We need a core that brings a leg joint's angle back through its geared motor to a sensor on the circuit board behind. It turns with the output, while the rotor spins round it ten times as fast.

Take z = 0 at the output face, positive to the rear. The output carrier has a 5 mm bore from z = -2 to 15.2, and the limb leaves free room ahead of it to z = -4. The sun gear's bore is 4 mm, from z = 15.4 to 45.4. A ring magnet, bore 3.54 mm and 2.3 g, magnetised across, sits at z = 63.5 to 66. The board begins at z = 66.5.

No torque passes through it, but it must not touch the sun when the robot lands from a step. It must not disturb the magnet's field, and no press force may reach the gears. Quantity: 400 a year.

Only an angle passes through this part, so stiffness and magnetism decide it. It is turned from drawn 303 stainless bar, which is close to non-magnetic and does not short the magnet's field.

The shank is 3.5 mm, which leaves 0.25 mm all round in the sun. It stands free for about 62 mm, and with the magnet on its end it sags about 0.002 mm under its weight. A landing at ten times gravity still uses less than a tenth of the gap.

At the front a 4.96 mm seat, 6 mm long, is bonded in the carrier's 5 mm bore. The part slides in by hand until its 7.5 mm head stops on the carrier, so nothing is pressed. The head must be held flat on the carrier until the retaining compound has set: the seat's 0.04 mm of play would otherwise let the shank lean by 0.3 mm at the sun's rear end, and touch it. The head is 1 mm thick and stays 1 mm clear of the limb. Behind the seat the shank tapers down and passes the rest of the bore freely.

The part in FreeCAD (millimetres):

```python
"""Encoder spindle. Brings the joint's angle back through the sun of a leg drive. Its shank passes the carrier's bore freely, and its head stops on the carrier."""

import FreeCAD as App
import Part
from FreeCAD import Vector

stack_at, stack = 29.5, 27
stack_end = stack_at + stack
board_at = stack_end + 10

PILOT_H = 2
BOND = 0.04
SPINDLE_D, SPINDLE_SEAT, CORE_GRIP = 3.5, 5, 6  # the spindle is bonded under its head with retaining compound


def turned(*corners):
    """Revolves a half section about z. Corners are (diameter, z)."""
    points = [Vector(d / 2, 0, z) for d, z in corners]
    half = Part.Face(Part.makePolygon(points + points[:1]))
    return half.revolve(Vector(0, 0, 0), Vector(0, 0, 1), 360)


def core_seat(d):
    """Diameter and ends of the spindle's seat in a bore of diameter d."""
    return d - BOND, -PILOT_H, CORE_GRIP - PILOT_H


end, face, (seat, head, step) = board_at - 0.5, -PILOT_H - 1, core_seat(SPINDLE_SEAT)
chamfer = 0.3
spindle = turned((0, face), (SPINDLE_SEAT + 2.5, face), (SPINDLE_SEAT + 2.5, head), (seat, head), (seat, step), (SPINDLE_D, step + 2),
                 (SPINDLE_D, end - chamfer), (SPINDLE_D - 2 * chamfer, end), (0, end))

result = spindle
Part.show(result)
```
